A drone's internal frame has a joint at its front left, where two carbon tubes meet and the belly is screwed on.

Requirements, measured from the point where the two tube axes cross, both at the same height:

- The nose bar, 6 mm across, runs square to the flight direction. It comes from the right and ends 3 mm left of the crossing.
- The side rail, 6 mm across, runs aft, leaning 5.6° to the left. It starts 5 mm behind the crossing.
- In assembly the joint comes up to the rail from below; the nose bar is then laid in from above. Both stay in for good.
- An M3 screw enters from below, 14 mm right of the crossing and under the bar's axis. It needs a metal thread, flush with a face 11.7 mm below the tube axes.
- The screw pulls with up to 20 N in a rough landing.
- Quantity: 800 a year.

The assembly order settles the shape: both tubes must enter from above, so each lies in a U-shaped saddle and not in a closed sleeve. This also lets a simple injection mould form the seats without slides.

The saddles have 1.7 mm walls and rise 3 mm above the tube axes, so they reach as high as the tubes. The seats are 6.2 mm wide, which leaves 0.2 mm for glue. The nose bar is held over 24 mm and the rail over about 17 mm. Even the rail's lower half alone offers π × 3 × 17 = 160 mm² of bond, so 20 N means little more than 0.1 MPa.

The boss for the screw stands directly under the nose bar, so its pull doesn't twist the joint. It is 7.6 mm across at its foot and takes a heat-set insert. PA6-GF30 keeps the thin saddles stiff.

The part in CadQuery (millimetres):

```python
"""Left corner. The tube axes cross at x = -62, y = -68, z = 1.7; x points right, y forward and z up."""

import math
import cadquery as cq

FOAM_DRAFT = 2
TIE_AFT = 231.5
RAIL_D = 6
FRAME_Z = 1.7
RAIL_NODE = (78, TIE_AFT)
RAIL_FRONT = (62, 68)
NOSE_BAR_HALF = 65
BOND = 0.1  # play of a tube in foam or in carbon; moulded and sintered seats have twice as much or more
SADDLE_WALL, SADDLE_LENGTH, SADDLE_RISE, SADDLE_END = 1.8, 22, 3, 4  # rise above the tube's axis; draft of the ends
BODY_SCREWS = [(48, RAIL_FRONT[1]), (64, TIE_AFT), (0, 396)]  # x (both sides), aft
POST_Z = -10
DRAFT = 0.6
INSERT_HOLE = {2.5: 3.3, 3: 3.8}  # 0.2 under the knurl of a heat-set insert
INSERT_LENGTH = 4


def tan(degrees):
    return math.tan(math.radians(degrees))


def post(x, aft, start, end, d, draft):
    """An upright cone from height start to end, d across at end, and wider toward start by its draft."""
    way, length = math.copysign(1, end - start), abs(end - start)
    return cq.Solid.makeCone(d / 2 + length * tan(draft), d / 2, length, cq.Vector(x, -aft, start), cq.Vector(0, 0, way))


def cored(x, aft, mouth, floor, d):
    """A hole with draft, d across just inside its mouth."""
    return post(x, aft, mouth, floor, d - 2 * (abs(floor - mouth) - 2) * tan(DRAFT), DRAFT)


def groove(place, span, d, open_to=-1):
    """A round-bottomed groove along x of that place, open below (or above)."""
    r, deep = d / 2, 25 * open_to
    flare = r + 25 * tan(FOAM_DRAFT)
    body = (
        cq.Workplane("YZ", origin=(span[0], 0, 0))
        .moveTo(-r, 0)
        .threePointArc((0, -r * open_to), (r, 0))
        .lineTo(flare, deep)
        .lineTo(-flare, deep)
        .close()
        .extrude(span[1] - span[0])
    )
    return body.val().moved(place)


def toward(start, end):
    """A place on the frame at start, with x toward end."""
    angle = math.degrees(math.atan2(start[1] - end[1], end[0] - start[0]))
    return cq.Location(cq.Vector(start[0], -start[1], FRAME_Z), cq.Vector(0, 0, 1), angle)


NOSE_BAR = cq.Location(cq.Vector(0, -RAIL_FRONT[1], FRAME_Z))
FRONT_RAIL = toward(RAIL_NODE, RAIL_FRONT)
FRONT_RUN = math.dist(RAIL_NODE, RAIL_FRONT)


def saddle(place, span, d):
    """The outside of a U-shaped seat for a tube along x of that place; it is widest and longest at the tube's axis."""
    r, lean = d / 2 + SADDLE_WALL, SADDLE_RISE * tan(FOAM_DRAFT)
    back = 10 * tan(SADDLE_END)
    ends = (
        cq.Workplane("XZ")
        .polyline([(span[0] + back, -10), (span[1] - back, -10), (span[1] - 0.01, 0), (span[1] - back, 10), (span[0] + back, 10), (span[0] + 0.01, 0)])
        .close()
        .extrude(10, both=True)
    )
    arm = (
        cq.Workplane("YZ", origin=(span[0], 0, 0))
        .moveTo(-r, 0)
        .threePointArc((0, -r), (r, 0))
        .lineTo(r - lean, SADDLE_RISE)
        .lineTo(lean - r, SADDLE_RISE)
        .close()
        .extrude(span[1] - span[0])
        .intersect(ends)
    )
    return arm.val().moved(place)


def tube_seat(place, span, d):
    return groove(place, span, d + 2 * BOND, 1)


def screw_boss(x, aft, top=FRAME_Z - 2):
    return post(x, aft, top, POST_Z, 7.6, DRAFT)


def insert_hole(x, aft, depth=INSERT_LENGTH + 2.2):
    return cored(x, aft, POST_Z, POST_Z + depth, INSERT_HOLE[3])


def make_right_corner():
    return (
        cq.Workplane(obj=saddle(NOSE_BAR, (NOSE_BAR_HALF - SADDLE_LENGTH - 2, NOSE_BAR_HALF + 3), RAIL_D))
        .union(saddle(FRONT_RAIL, (FRONT_RUN - SADDLE_LENGTH, FRONT_RUN - 1), RAIL_D))
        .union(screw_boss(*BODY_SCREWS[0]))
        .cut(tube_seat(NOSE_BAR, (NOSE_BAR_HALF - SADDLE_LENGTH - 4, NOSE_BAR_HALF + 7), RAIL_D))
        .cut(tube_seat(FRONT_RAIL, (FRONT_RUN - SADDLE_LENGTH - 2, FRONT_RUN), RAIL_D))
        .cut(insert_hole(*BODY_SCREWS[0], INSERT_LENGTH + 3))
    )


result = make_right_corner().mirror("YZ")
```
